This is the fixed seat of a spray gun's trigger-worked air valve, fitted from the rear down an 11 mm bore that steps to 9 mm; take the step as datum. Behind it, a plastic poppet on a 3 mm stem closes with a 64 degree cone that is 6 mm across at 2.5 mm, and a sleeve blocks the bore from 4.5 mm on; ahead of it, air must leave through the side of the 9 mm bore, which ends at 9 mm in an M8 x 0.75 thread running to 15.7 mm, and a packing spring, 4.9 mm inside and 6.5 mm outside, needs a stop at 13.4 mm against its 21 N. It feeds 10 mm² of jets, must not leak past its outside at 7 bar, and 8,000 are wanted a year.

Only dry air touches it, so free-cutting brass from 12 mm bar will do.

A threaded nose, 5 mm long, pulls the 10.95 mm flange against the step, and its end stops the packing spring. An O-ring with a 1 mm cord sits in a 9.4 mm groove; the 0.8 mm left to the bore squeezes it by 20%.

The seat is a 90 degree countersink down to 6 mm. The steeper poppet touches only its edge, which seals on a line.

There is no room for a spanner, so a 5 mm key turns it from inside, by a hexagon below the seat. With the stem in place the way through is still 13 mm² at its tightest, a third more than the jets. Air leaves by a 4 mm cross hole through both walls, 25 mm², into the space between the 7 mm neck and the 9 mm bore. Ahead of that, a 3.1 mm bore lets the stem through.

CAD program (OpenSCAD, mm):

```openscad
// Valve body. A 5 mm key turns it by the hexagon below the seat. Its chamfer clears the unreamed end of the bore.

$fn = 96;
eps = 0.01;

PLAY = 0.05;
GLAND_M = [8, 0.75];
AIR_FLOOR_X = 38.5;
VALVE_BORE = 11;
VALVE_X = 59;
ROD_BORE = 3.1;
PACKING_L = 0.8;
TAKE_UP = 0.4;
PACKING_ROOM = 4.5;
THRUST_T = 1.4;
VALVE_L = 4;
VALVE_SEAL = 1.55;
VALVE_FLOOR = -7.3;
VALVE_THREAD = 5;
VALVE_KEY = 5.05;
VALVE_KEY_Z = -3;
SEAT_D = 6;
SEAT_DEPTH = 1.5;
THROAT_L = 1;
CROSS_D = 4;
CROSS_Z = -5;
THRUST_X = AIR_FLOOR_X + PACKING_L + TAKE_UP;
VALVE_NOSE_X = THRUST_X + THRUST_T + PACKING_ROOM;
POINT = 0.5 / tan(59);  // a drill's point, per mm of its diameter

d = VALVE_BORE - PLAY;
nose = VALVE_NOSE_X - VALVE_X;
seat = VALVE_L - SEAT_DEPTH;
bore_d = VALVE_KEY + PLAY;

// Revolves corners [diameter, z] about the Z axis.
module turned(corners) {
    rotate_extrude()
        polygon([for (c = corners) [c[0] / 2, c[1]]]);
}

// An O-ring groove about z in a shaft that slides in a bore of d, for a squeeze of 20%.
function seal_groove(d, z, cord) =
    let (root = d - 1.6 * cord, half = cord == 1 ? 0.75 : 1)
    [[d - PLAY, z + half], [root, z + half], [root, z - half], [d - PLAY, z - half]];

module body() {
    turned(concat(
        [[0, VALVE_L], [d, VALVE_L]],
        seal_groove(VALVE_BORE, VALVE_SEAL, 1),
        [[d, 0.55], [d - 0.6, 0], [7, 0], [7, nose + VALVE_THREAD],
         [GLAND_M[0], nose + VALVE_THREAD], [GLAND_M[0], nose + 0.5], [7, nose],
         [ROD_BORE, nose], [ROD_BORE, 0], [0, 0]]
    ));
}

module seat_cut() {
    turned([[0, VALVE_L + eps], [SEAT_D + 2 * SEAT_DEPTH, VALVE_L + eps],
            [SEAT_D + 2 * SEAT_DEPTH, VALVE_L], [SEAT_D, seat],
            [SEAT_D, seat - THROAT_L], [0, seat - THROAT_L]]);
}

module bore() {
    turned([[0, VALVE_L + eps], [bore_d, VALVE_L + eps],
            [bore_d, VALVE_FLOOR], [0, VALVE_FLOOR - POINT * bore_d]]);
}

module hexagon() {
    translate([0, 0, VALVE_KEY_Z])
        cylinder(d = VALVE_KEY / cos(30), h = VALVE_L - VALVE_KEY_Z + eps, $fn = 6);
}

module port() {
    translate([0, 0, CROSS_Z])
        rotate([90, 0, 0])
            cylinder(d = CROSS_D, h = 8, center = true);
}

difference() {
    body();
    seat_cut();
    bore();
    hexagon();
    port();
}
```
